The right half of the cover round a toy blaster's muzzle, with its front sight. Datum: the barrel's front end on the axis, x rearward, z up, in mm.

- Barrel: PVC, Ø33 ± 0.2, with a blind Ø3 pocket, 0.8 deep, in its side at x 14.5. The sight must stay upright.
- Ring seat: Ø36.7 socket, x -9 to 12; its dish lies ahead of x -9.
- Collar: Ø46.6 skirt over the cover's front 1.5.
- Trim: fills everything below z 1.5 from the front to x 11. Its tab runs on to x 13, 20.95 below the axis, and must be held up.
- Left half, on the middle plane: a 0.8 high lip, 1.25 inside the skin; a Ø5.2 boss standing 2.4 across at (9, 22.6), with a pilot hole for a 2.6 × 8 tapping screw.
- No pump force passes through it, only knocks and twisting.
- No side slides; 200,000 a year.

Keeping the sight upright on a round tube needs a key. A 2.5 mm peg reaches 0.65 mm into the barrel's pocket, and cement in the 0.15 mm gap round the barrel takes the twisting.

The shell is injection moulded ABS with 2 mm walls, drawn sideways. Its rim is rebated 1.1 mm deep for the left half's lip. The left boss nests in a recess, and the screw's head sits at the bottom of a tapered well, 3.6 mm from the middle plane. That leaves 1.2 mm of plastic under the head. The screw lies inside the sight, the only place with depth for it above the barrel.

The front is bored out to clear the ring seat's socket, and the lower side is cut away for the trim. Behind that cut the wall closes under the trim's tab with 0.15 mm of play.

Three gills and a ledge stand 0.7 mm proud, and the sight's marks are sunk 0.5 mm. All are shaped to draw with the shell.

The model, in build123d:

```python
"""Muzzle right. The origin is on the axis, 17 mm ahead of the barrel's front end, so x here is the brief's x + 17."""

from functools import cache
from math import radians, tan
from build123d import *

WALL, RIB, DRAFT = 2, 1.2, 0.6
PLAY = 0.15
BOND = 0.15
RAISED, SUNK = 0.7, 0.5  # ornaments
LIP_INSET, LIP_H = 1.1, 0.8  # stepped rim of the shells
REACH = 30  # past the widest shell
SCREW_SEAT = 3.6
CLEAR_D = 3
WELL_D = 5.6
WELL_DRAFT = 2
NEST = 2.4
BARREL_R = 16.5
RUNNING = 0.25
MUZZLE_PEG_X = 31.5
MUZZLE_PEG_HOLE = 3
POCKET_FLOOR = BARREL_R - 0.8
FIN_HALF = 7
FIN_EDGE = 2.5
NECK_R = 18.5
SEAT_END = 29
HOOD_X, HOOD_R, HOOD_Z = 8, 22.4, -0.7
HOOD = ((0, -30), (33.8, -30), (36, 2, 3), (50.5, 17, 6), (50.5, 30), (0, 30))
NECK = ((28, -30), (42, -30), (39.5, 4.5), (52.5, 19), (28, 30))
SIGHT = ((10, 14), (10, 23.5), (13.5, 28.4), (31, 28.4), (49.5, 22.7), (49.5, 14))
SIGHT_MARKS = (((16.4, 23.1), (28.1, 23.1), (28.1, 23.6), (16.4, 23.6)), ((32.4, 21.6), (39.5, 21.6), (36, 23.8), (32.4, 24.8)))
GILL, GILL_PITCH = ((12.5, 12), (16, 10), (18.2, 20.6), (14.6, 20.6)), 6.4
LEDGE = ((10, 2), (26.5, 2), (22, 7), (10, 7))
TRIM_END = 28
TRIM_TOP = 1.5
MUZZLE_WINDOW = ((0, -30), (TRIM_END, -30), (TRIM_END, TRIM_TOP), (0, TRIM_TOP))
MUZZLE_SCREWS = ((26, 22.6),)
BODY_L = 99


def profile(corners):
    with BuildSketch() as sketch:
        Polygon(*[corner[:2] for corner in corners], align=None)
        for x, y, radius in (corner for corner in corners if len(corner) == 3):
            fillet(sketch.vertices().sort_by_distance((x, y, 0))[0], radius)
    return sketch.sketch


def turned(*corners):
    """A section of corners (x, radius), revolved about the axis."""
    with BuildPart() as part:
        revolve(profile(corners), Axis.X)
    return part.part


def rod(radius, start=-REACH, end=BODY_L + REACH):
    return turned((start, 0), (end, 0), (end, radius), (start, radius))


def prism(outline, inset=0, draft=0, places=((0, 0),)):
    """An outline, extruded from the middle plane to the left."""
    with BuildPart() as part:
        with BuildSketch():
            with Locations(*places):
                add(profile(outline))
            if inset:
                offset(amount=-inset)
        extrude(amount=REACH, taper=draft)
    return Plane.XZ * part.part


def pins(places, diameter, start, end, draft=0):
    """Round pins at places of the side view, between two depths to the left."""
    with BuildPart() as part:
        with Locations(*[(x, 0, z) for x, z in places]):
            add(turned((start, 0), (end, 0), (end, diameter / 2 + (end - start) * tan(radians(draft))), (start, diameter / 2)), rotation=(0, 0, -90))
    return part.part


def blend(first, second, mode, radius):
    """Two solids combined, and rounded where they meet."""
    with BuildPart() as part:
        add(first)
        add(second, mode=mode)
        if radius:
            fillet(part.edges(Select.NEW).filter_by_position(Axis.Y, -REACH, -PLAY), radius)
    return part.part


def raised(ornament, form):
    return blend(ornament, form(-RAISED), Mode.INTERSECT, 0.8)


def fin(outline, half, inset):
    with BuildPart() as part:
        with BuildSketch():
            add(profile([(*corner, FIN_EDGE + 0.5) for corner in outline]))
            offset(amount=-inset)
        extrude(amount=half - inset, taper=2)
        fillet(part.faces().sort_by(Axis.Z)[-1].edges(), FIN_EDGE - inset)
    return Plane.XZ * part.part


def hood(inset):
    return Pos(Z=HOOD_Z) * rod(HOOD_R - inset, HOOD_X / 2)


def neck(outline, inset):
    return blend(prism(outline, inset, DRAFT), rod(NECK_R - inset), Mode.INTERSECT, 0 if inset else 1.3)


@cache
def muzzle_form(inset):
    with BuildPart() as part:
        add(blend(prism(HOOD, inset, DRAFT), hood(inset), Mode.INTERSECT, 3.5 - inset))
        split(bisect_by=Plane.YZ.rotated((0, 0, DRAFT)).offset(HOOD_X + inset))
        add(neck(NECK, inset))
        add(fin(SIGHT, FIN_HALF, inset))
    return part.part


@cache
def muzzle_half():
    with BuildPart() as part:
        add(muzzle_form(0))
        add(raised(prism(GILL, places=[(k * GILL_PITCH, 0) for k in range(3)]), hood))
        add(raised(prism(LEDGE), hood))
        with BuildSketch(Plane.XZ.offset(FIN_HALF - SUNK)):
            add([profile(mark) for mark in SIGHT_MARKS])
        extrude(amount=SUNK, taper=-35, mode=Mode.SUBTRACT)
        add([muzzle_form(WALL), rod(BARREL_R + BOND), prism(MUZZLE_WINDOW)], mode=Mode.SUBTRACT)
        add(rod(NECK_R, end=SEAT_END), mode=Mode.SUBTRACT)  # room for the ring seat's socket
        key = pins([(MUZZLE_PEG_X, 0)], MUZZLE_PEG_HOLE - 2 * RUNNING, POCKET_FLOOR + PLAY, HOOD_R - RIB, DRAFT)
        add(key)  # sets the muzzle on the barrel, with its sight in line
    return part.part


def rim(shape):
    return Sketch(shape.faces().filter_by(Plane.XZ).filter_by_position(Axis.Y, -PLAY, PLAY))


half = muzzle_half()
form = muzzle_form
screws = MUZZLE_SCREWS

with BuildPart() as part:  # the rim is rebated for the lip, and the screws' heads lie in wells
    add(half)
    extrude(rim(form(LIP_INSET)), LIP_H + 2 * PLAY, dir=(0, -1, 0), mode=Mode.SUBTRACT)
    add(pins(screws, WELL_D + 2 * RIB, LIP_H + PLAY, REACH, WELL_DRAFT) & form(LIP_INSET + PLAY))
    add(pins(screws, WELL_D, LIP_H, NEST), mode=Mode.SUBTRACT)
    add(pins(screws, CLEAR_D, LIP_H, SCREW_SEAT), mode=Mode.SUBTRACT)
    add(pins(screws, WELL_D, SCREW_SEAT, REACH, WELL_DRAFT), mode=Mode.SUBTRACT)
    mirror(about=Plane.XZ, mode=Mode.REPLACE)

result = part.part
```
